The speed switch of a 230 V hand mixer takes its live supply from this contact at every setting. Radii are from the lever's pivot, angles from the middle of the sweep.

- A domed bronze finger presses on it with about 2 N at radius 17.5 mm and sweeps 37.5 degrees each way.
- It lies on a plastic plate 2.5 mm thick. Two slots go through the plate at ±30 degrees, from radius 18.8 to 19.9 mm and 3.6 mm wide.
- A second finger crosses about 0.9 mm above the plate's face at its lowest, and must not touch it.
- Other contacts begin at radius 23.4 mm.
- The supply lead is soldered on behind the plate, and must hold by itself before soldering.
- Current: about 0.55 A.
- It must not loosen with heat or vibration.
- 200,000 a year.

A flat arc that the finger never leaves is the simplest feed. I blank it from 0.5 mm brass strip, which solders well and leaves about 0.4 mm under the crossing finger. The arc is 2.6 mm wide and reaches 45 degrees each way, so the dome still has 7.5 degrees of brass beyond it at both ends of the sweep.

Two tags, 3.4 mm wide, are bent up from its outer edge and pass through the plate's slots. Behind the plate they are staked out to 4.6 mm, wider than the slots, so the arc is held flat at two places with no rivet in the finger's path.

The tags run on past the staking, and each has a 1.2 mm eye, centred 2.3 mm behind the plate. The lead is hooked through one of them before it is soldered. With two alike, the blank is symmetrical.

The model, in OpenSCAD:

```openscad
/* Feed contact, drawn with the fingers' side down: the finger runs on z = 0, and the tags point up through the plate. */

$fn = 96;

PLATE_T = 2.5;
FEED_R = 17.5;
FEED_W = 2.6;
FEED_T = 0.5;
FEED_ARC = 45;
FEED_TAGS = [-30, 30];
FEED_TAG = 3.4;
FEED_BEND = [0.5, 6];
FEED_EYE = 1.2;
FEED_EYE_Z = 5.3;
FEED_X = FEED_R + FEED_W / 2 + FEED_BEND[0] + FEED_T / 2;

function polar(r, angle) = [r * cos(angle), r * sin(angle)];

// Points along an arc about the origin, both ends included.
function arc(r, a0, a1) =
    let (n = ceil($fn * abs(a1 - a0) / 360))
    [for (i = [0 : n]) polar(r, a0 + (a1 - a0) * i / n)];

// Part of a ring, between two angles.
module sector(r0, r1, a0, a1) {
    polygon(concat(arc(r1, a0, a1), arc(r0, a1, a0)));
}

// Strip that starts along x, lying on z = 0, and is bent square up. The bend is [inside radius, straight after it].
module strip(width, thickness, first, bend) {
    radius = bend[0];
    straight = bend[1];
    outer = radius + thickness;
    centre = [first, outer];
    rotate([90, 0, 0])
        linear_extrude(height = width, center = true)
            polygon(concat(
                [[0, 0]],
                [for (p = arc(outer, -90, 0)) centre + p],
                [[first + outer, outer + straight], [first + radius, outer + straight]],
                [for (p = arc(radius, 0, -90)) centre + p],
                [[0, thickness]]
            ));
}

module feed_arc() {
    sector(FEED_R - FEED_W / 2, FEED_R + FEED_W / 2, -FEED_ARC, FEED_ARC, $fn = 360);
}

module feed_tag() {
    difference() {
        translate([FEED_R, 0, 0])
            strip(FEED_TAG, FEED_T, FEED_W / 2, FEED_BEND);
        // eye for the lead
        translate([FEED_X, 0, FEED_EYE_Z])
            rotate([0, 90, 0])
                cylinder(d = FEED_EYE, h = 2 * FEED_T, center = true);
    }
    // both tags are staked behind the plate
    translate([FEED_X, 0, FEED_T + PLATE_T + 0.3])
        cube([FEED_T, FEED_TAG + 1.2, 0.6], center = true);
}

module feed() {
    union() {
        linear_extrude(height = FEED_T)
            feed_arc();
        for (angle = FEED_TAGS)
            rotate([0, 0, angle])
                feed_tag();
    }
}

feed();
```
